- Undriven half of a small robot's upper arm. It turns freely at the shoulder and carries the elbow.
- Datum: shoulder axis, distances along the beam.
- Shoulder: an M3 bolt in a fixed bracket, 0.6 mm from the inner face.
- Outside the beam, on the same axis, a servo's horn screw comes within 1.3 mm of the outer face.
- Elbow: M3 bolt at 81 mm.
- A 3 mm web ties the beam to its driven partner: tabs at 14 mm (8 long) and 68 mm (6 long), captive M3 nut at 50 mm.
- Load: about 10 N along the beam when the elbow servo stalls, and some 2 N across it.
- Keep it light; used indoors. 1,000 a year are needed.

Only 1.3 mm is free outside the shoulder, and an M3 pan head is 2.4 mm high. The bolt's head must lie flush, so after laser cutting the hole is countersunk at 90° to 6.72 mm. In a 3 mm sheet that leaves 1.2 mm of straight bore for the pivot.

The beam is a plywood bar 12 mm wide with round ends. The countersunk section keeps about 23 mm², so 10 N along the beam gives 0.4 MPa. The web's slots are 3.1 mm wide on the centre line, and the first starts 6.5 mm from the countersink.

Both pivots have 3.1 mm holes, snug on their bolts, because play here shows at the gripper. A 3.2 mm hole at 50 mm takes the web's screw, which keeps the two beams from spreading.

The model, in build123d:

```python
"""Left beam."""

from build123d import *

T = 3  # sanded laser plywood, bought to 2.85-3.05
CLEAR = 3.2
SNUG = 3.1
COUNTERSINK = 6.72  # for an ISO 10642 M3 head
SLOT_W = T + 0.1
TAB_PLAY = 0.2
LINK = 81
BEAM_W = 12
LEFT_TABS, LEFT_SCREW_AT = [(14, 8), (68, 6)], 50  # the web's screw is fitted on this side too, or the beams would spread


def bar(start, end, width):
    return Pos((start + end) / 2, 0) * SlotCenterToCenter(end - start, width, mode=Mode.PRIVATE)


def holes(points, d):
    with BuildSketch() as sketch:
        with Locations(*points):
            Circle(d / 2)
    return sketch.sketch


def row(tabs, at, along, width, play):
    """Rectangles, given as (place, length), on the line y = at (along "x") or x = at (along "y")."""
    with BuildSketch() as sketch:
        for place, length in tabs:
            with Locations((place, at) if along == "x" else (at, place)):
                Rectangle(length + play, width, rotation=0 if along == "x" else 90)
    return sketch.sketch


def slot_row(tabs, at, along):
    return row(tabs, at, along, SLOT_W, TAB_PLAY)


with BuildPart() as beam:
    with BuildSketch():
        add(bar(0, LINK, BEAM_W))
        add(slot_row(LEFT_TABS, 0, "x"), mode=Mode.SUBTRACT)
        add(holes([(LEFT_SCREW_AT, 0)], CLEAR), mode=Mode.SUBTRACT)
        add(holes([(LINK, 0)], SNUG), mode=Mode.SUBTRACT)
    extrude(amount=T)
    with Locations((0, 0, T)):
        CounterSinkHole(SNUG / 2, COUNTERSINK / 2, counter_sink_angle=90)  # the head lies flush, opposite the servo's horn screw

result = beam.part
```
